A drone's leg is a pair of thin plates standing on either side of a flat arm and a cross web. Spacers tie the two plates together at four points, and must let either plate be replaced.

- The arm and the web are both 18 mm wide, and the plates must grip them without rattling.
- Each plate is 1.5 mm thick, with a 3.2 mm hole on the spacer's axis. M3 screws 6 mm long come in from both sides.
- Tightest place: one spacer's axis runs 3 mm above the arm's flat top face.
- A leg takes 55 N in a hard landing.
- Used outdoors in dew.
- Needed: 80,000 a year.

If the spacer were as long as the arm is wide, tolerance would decide whether the plates gripped anything. I make it 17.92 mm, 0.08 mm short, so the screws pull the plates onto the arm and web first. At ±0.1 mm it could still come out longer than the arm is wide, so its length is held to +0/-0.05 mm after anodising, and the arm and web may be at most 0.05 mm under 18 mm. At worst that leaves 17.95 - 17.92 = 0.03 mm to pinch.

The spacer above the arm limits the diameter to less than 6 mm. At 5 mm it clears the arm by 0.5 mm and still has 1 mm of wall around an M3 thread.

It is turned from aluminium 6061-T6 bar, which suits 80,000 a year, and anodised. Each screw reaches 4.5 mm into a thread 6.5 mm deep. Two blind holes with room for the tap would leave less than 1 mm between them, so the 2.5 mm hole goes right through. The ends have a 0.3 mm chamfer.

CAD program (build123d, mm):

```python
"""Leg spacer."""

from build123d import *

UP, DOWN = (Align.CENTER, Align.CENTER, Align.MIN), (Align.CENTER, Align.CENTER, Align.MAX)
ARM_W = 18
SPACER_D, SPACER_L = 5, ARM_W - 0.08  # a little short, so that the side plates pinch the arm and the web
TAP_DEPTH, TAP_DRILL, DRILL_DEPTH, EDGE_BREAK = 6.5, 2.5, 8.5, 0.3
d = SPACER_D
length = SPACER_L
flats = None

with BuildPart() as rod:
    Cylinder(d / 2, length, align=UP)
    chamfer(rod.edges().filter_by(GeomType.CIRCLE), EDGE_BREAK)
    if flats:
        with BuildSketch():
            RegularPolygon(flats / 2, 6, major_radius=False)
        extrude(amount=length, mode=Mode.INTERSECT)
    for end in (Plane.XY.offset(length), Plane(origin=(0, 0, 0), z_dir=(0, 0, -1))):
        with Locations(end):
            Cylinder(3 / 2, TAP_DEPTH, align=DOWN, mode=Mode.SUBTRACT)
            Cylinder(TAP_DRILL / 2, DRILL_DEPTH if length > 2 * DRILL_DEPTH + 3 else length / 2, align=DOWN, mode=Mode.SUBTRACT)

result = rod.part
```
